The rear electronics deck of a crop drone needs a cover against rain, spray and sun. Origin: the aircraft's centre at the deck's top face; y to the rear, z up.

1. The deck reaches x = ±274 and y = 397. A second plate lies below it, with its underside at z = -55. The edges of both need shelter.
2. Posts with M4 threads end at z = 7.5, at (±240, 262) and (±200, 338).
3. Units 14 mm high stand round (±125, 252). Their leads leave toward the middle, 7 mm above the deck.
4. The tank's wall is at y = 203. The deck runs on under it, as do the second plate and two beams between them, all within x = ±200 up to y = 222.
5. Four arms leave at z = -27.5: at (±275, 274), 13.5 degrees to the rear of sideways, and at (±159, 384), 67.5 degrees. Their roots are about 73 mm wide and 49 mm high.
6. It comes off often for service.

Only 200 are made a year.

At 200 a year an injection mould this size would not pay, so the cover is vacuum-formed over a single tool and trimmed. ASA stands up to sun. A 3 mm sheet draws down to about 2 mm.

Forming asks for draft and soft edges: the walls lean 4 to 14 degrees, and the outer edges are rounded to 6 mm. The sheet would bridge a sharp inner corner at the hump's foot, and the cover could crack there. So the wing runs all round the hump, and the foot is rounded to 4 mm on the tool, more than the sheet's 3 mm, which leaves 2 mm outside. The hump's back then stands 1 mm clear of the nearest unit; with 6 mm on the tool it would touch.

A low, flat wing rests on the four posts and takes the M4 screws. A hump rises from it to about 50 mm above the deck, which leaves ample room over the 14 mm units and their leads. Its roof falls 8 degrees to the rear, so water runs off.

The rim hangs to z = -57.5, just below the lower plate. Four notches let the arms out, with just under 2 mm above their roots. A wide cut in the wall facing the tank clears the deck by 1 mm, so the cover lifts straight off.

The part in FreeCAD (millimetres):

```python
"""Rear canopy. Here z = 0 is the ground, and the deck's top face is at z = 652.5; x and y are the brief's."""

import math
import FreeCAD as App
import Part
from FreeCAD import Vector

ARM_Z = 625
SIDE_ROOT, SIDE_HEADING = (275, 274), 13.5
END_ROOT_R, END_HEADING = 416, 67.5
M4_CLEAR = 4.5
CANOPY_WALL, RIM_LEVEL, WING_TOP, CANOPY_EDGE = 2, 595, 662, 6
WING_BACK = 4
TAIL_HUMP, TAIL_ROOF = [(204, 214, 14), (208, 322, 14), (98, 396, 14)], (700, 8)  # corner at the rim, and the draft of the wall that starts there; height at y = 225, slope
TAIL_WING, TAIL_FOOT = [(215, 206, 4), (288, 224, 4), (260, 343, 4), (100, 409, 4)], 2  # this wing runs all round its hump; the radius at the hump's foot, to which the tool adds the wall
ROOF_FROM = 225  # y
NOTCH_SAW, ARM_NOTCH, BACK_NOTCH = 80, (20, 7, 651), (186, 182, 653.5)  # the saw's middle: how far out and to each side; the top of its cut
CANOPY_SCREWS = [(x * s, y) for s in (-1, 1) for x, y in ((240, 262), (200, 338))]
Z = Vector(0, 0, 1)


def tan(degrees):
    return math.tan(math.radians(degrees))


def facet(at, normal, inset=0):
    """The space outside a flat face, with the face moved inward by inset."""
    normal = Vector(normal).normalize()
    outside = Part.makeBox(2000, 2000, 1000, Vector(-1000, -1000, 0))
    place = App.Placement(Vector(at) - normal * inset, App.Rotation(Z, normal))
    return outside.transformed(place.toMatrix())


def arm_frame(k):
    sx = 1 if k in (0, 1) else -1
    heading = SIDE_HEADING if k in SIDE_ARMS else END_HEADING
    x, y = SIDE_ROOT if k in SIDE_ARMS else (END_ROOT_R * math.cos(math.radians(heading)), END_ROOT_R * math.sin(math.radians(heading)))
    return App.Placement(Vector(sx * x, y, ARM_Z), App.Rotation(Z, heading if sx > 0 else 180 - heading))


SIDE_ARMS = (0, 3)
ARMS = [arm_frame(k) for k in range(4)]


def faceted(half, top, back_draft, inset):
    """A flat-faced block with rounded edges: drafted walls that rise from an outline at the rim, under the plane top."""
    left = [(-x, y, draft) for (x, y, _), (_, _, draft) in zip(half[:0:-1], half[-2::-1])]
    corners = half + left + [(-half[0][0], half[0][1], back_draft)]
    block = Part.makeBox(800, 500, 400, Vector(-400, 50, RIM_LEVEL - 20))
    for (x, y, draft), (x1, y1, _) in zip(corners, corners[1:] + corners[:1]):
        normal = Vector(y1 - y, x - x1, 0).normalize() + Vector(0, 0, tan(draft))
        block = block.cut(facet((x, y, RIM_LEVEL), normal, inset))
    block = block.cut(facet(*top, inset)).Solids[0]
    return block.makeFillet(CANOPY_EDGE - inset, [e for e in block.Edges if e.BoundBox.ZMax > RIM_LEVEL])


def canopy_body(inset):
    """A canopy's outside, or with inset the tool that it is formed over. Both run on below the rim."""
    height, slope = TAIL_ROOF
    wing = faceted(TAIL_WING, ((0, 0, WING_TOP), (0, 0, 1)), WING_BACK, inset)
    hump = faceted(TAIL_HUMP, ((0, ROOF_FROM, height), (0, tan(slope), 1)), WING_BACK, inset)
    body = wing.fuse(hump).removeSplitter().Solids[0]
    # the sheet would bridge a sharp foot
    seat = [f for f in body.Faces if isinstance(f.Surface, Part.Plane) and abs(f.CenterOfMass.z - WING_TOP + inset) < 0.01][0]
    foot = [e for w in seat.Wires if not w.isSame(seat.OuterWire) for e in w.Edges]
    return body.makeFillet(TAIL_FOOT + inset, foot)


def slot(half, z):
    """The outline of a saw cut that runs half to each side along y."""
    r = NOTCH_SAW / 2
    a, b = Vector(r, -half, z), Vector(r, half, z)
    c, d = Vector(-r, half, z), Vector(-r, -half, z)
    edges = [
        Part.LineSegment(a, b),
        Part.Arc(b, Vector(0, half + r, z), c),
        Part.LineSegment(c, d),
        Part.Arc(d, Vector(0, -half - r, z), a),
    ]
    return Part.Face(Part.Wire([e.toShape() for e in edges]))


NOTCHES = [(arm * App.Placement(Vector(ARM_NOTCH[0], 0, 0), App.Rotation()), *ARM_NOTCH[1:]) for arm in ARMS]
NOTCHES += [(App.Placement(Vector(0, BACK_NOTCH[0], ARM_Z), App.Rotation(Z, -90)), *BACK_NOTCH[1:])]

part = canopy_body(0).cut(canopy_body(CANOPY_WALL))
part = part.cut(Part.makeBox(800, 600, 100, Vector(-400, 0, RIM_LEVEL - 100)))
for frame, half, top in NOTCHES:
    notch = slot(half, top - ARM_Z).extrude(Vector(0, 0, RIM_LEVEL - top))
    part = part.cut(notch.transformed(frame.toMatrix()))
for x, y in CANOPY_SCREWS:
    part = part.cut(Part.makeCylinder(M4_CLEAR / 2, 3 * CANOPY_WALL, Vector(x, y, WING_TOP - 1.5 * CANOPY_WALL)))

result = part
Part.show(result)
```
